A servomotor drives a toothed belt inside the robot's elbow. Design the part that holds it and lets the belt be tensioned, at least 1.5 mm each way. Datum: the motor's axis, with x toward the driven pulley, 71.4 away.

The motor has a 60 mm square flange, a 50 mm pilot 3 high and four holes for M5 on a 70 circle at 45°. It goes in from behind with M5 × 12 screws through its 7 mm flange. Two rails face it, from 31 to 47 at each side, and end at x 19.4. They are milled as one pocket, 93 wide with corners of radius 10, whose 3 mm step stands at x −34.1. Their M4 threads are at x −16 and 10, 38 to each side. From x 21.4 a belt guard begins, with a slot 68 wide that runs to x 34.4. It goes in last, from behind, and comes to rest 0.5 in front of the rails' face. The motor's peak of 1.9 N m pulls the belt with 112 N. 600 a year.

The motor has to slide toward and away from the driven pulley, so a flat plate between motor and rails carries the slots.

S235, 5 thick, is laser-cut, then drilled and tapped, and zinc plated. An M5 × 12 screw passes the 7 mm flange and fills the whole 5 mm thread without standing out in front.

Four slots, 4.5 wide, run along x and are long enough for ±2 mm. They lie 38 from the axis, so the M4 screws and their washers clear the 60 mm motor and can be tightened from behind. Away from the pulley, the plate's rear corners of radius 7 meet those of the milled pocket after 1.7, still more than the 1.5 asked. Radius 10 there would free the rest.

The plate is 90 wide on the rails. Beyond x 19 it narrows to 66, so that the guard's slot passes it with 1 mm at each side as the guard goes in. It ends at x 32, still 0.4 clear at full travel. The centre hole is 50.3, an easy fit on the pilot.

The model, in CadQuery:

```python
"""J4 motor plate."""

import cadquery as cq

CLEAR = 4.5
PILOT, PCD, SCREW, HOLES = 50, 70, 5, 4

PLATE_T = 5
SLOTS_4 = [(10, 38), (-16, 38), (-16, -38), (10, -38)]
SLOT_TRAVEL = 4
PILOT_PLAY = 0.3
PLATE_4_HALF = [(32, 33, 5), (19, 33, 2), (19, 45, 5), (-32, 45, 7)]
PLATE_4 = PLATE_4_HALF + [(x, -y, r) for x, y, r in PLATE_4_HALF[::-1]]

steel = cq.Workplane("XY").polyline([(x, y) for x, y, _ in PLATE_4]).close().extrude(PLATE_T)
for x, y, radius in PLATE_4:
    steel = steel.edges(cq.selectors.NearestToPointSelector((x, y, PLATE_T / 2))).fillet(radius)

result = (
    steel.faces(">Z")
    .workplane(origin=(0, 0, PLATE_T))
    .hole(PILOT + PILOT_PLAY)
    .pushPoints(SLOTS_4)
    .slot2D(SLOT_TRAVEL + CLEAR, CLEAR)
    .cutThruAll()
    .polarArray(PCD / 2, 45, 360, HOLES)
    .hole(SCREW)
)
```
